- A mobile chiller cleans its cooling air with a filter web 295 mm wide and 0.2 mm thick. The web is wound from a lower roll to an upper one. Design the core of these rolls; one part serves both places.
- 6.2 m of web must fit on it within a diameter of 45 mm.
- It turns between two frame walls 302 mm apart, each with a 17.4 mm hole in line with it.
- A plastic journal is pushed through each hole into the core's end. It enters 14 mm, with a fluted diameter of 16.5 mm that tapers to 15.8 mm.
- On the upper core one journal carries the drive gear. A 3 mm spring pin, 8 mm from the core's end, locks the two together.
- The stalled drive gives 0.93 N m, all of which can pull on the web.
- Dusty room air; 4,000 a year.

The web's length sets the diameter. On a 20 mm core, a 45 mm roll holds π/4 x (45² - 20²) / 0.2 = 6.4 m. A 24 mm core would hold only 5.7 m.

I saw it from 20 x 16 mm aluminium tube. At a radius of 10 mm the stalled drive pulls 0.93 / 0.010 = 93 N. Spread along the core, that bends it with 93 x 302 / 8 = 3,500 N mm, or 7.6 MPa on 464 mm³.

The length is 300 mm, which leaves 2 mm between the walls. The tube cannot pass the 17.4 mm holes, so it stays between them.

Both ends are reamed to 16.2 mm, 15 mm deep. The journals' flutes are then squeezed by 0.3 mm, whatever the tube's own bore tolerance.

A 3 mm hole crosses both walls 8 mm from one end. The pin bears there with 0.93 N m / 18.1 mm = 51 N on 3 x 1.9 mm, about 9 MPa. The lower core leaves this hole empty.

CAD program (OpenSCAD, mm):

```openscad
// Spindle.

$fn = 96;

SPINDLE_D = 20;
SPINDLE_BORE = 16;
SPINDLE_L = 300;
STUB_L = 14;
STUB_SEAT = 16.2;
PIN_AT = 8;
eps = 0.01;

module seat() {
    translate([0, 0, -eps])
        cylinder(d = STUB_SEAT, h = STUB_L + 1 + eps);
}

module spindle() {
    difference() {
        cylinder(d = SPINDLE_D, h = SPINDLE_L);

        translate([0, 0, -eps])
            cylinder(d = SPINDLE_BORE, h = SPINDLE_L + 2 * eps);

        // both seats are reamed
        seat();
        translate([0, 0, SPINDLE_L])
            mirror([0, 0, 1])
                seat();

        translate([-SPINDLE_D / 2 - eps, 0, PIN_AT])
            rotate([0, 90, 0])
                cylinder(d = 3, h = SPINDLE_D + 2 * eps);
    }
}

spindle();
```
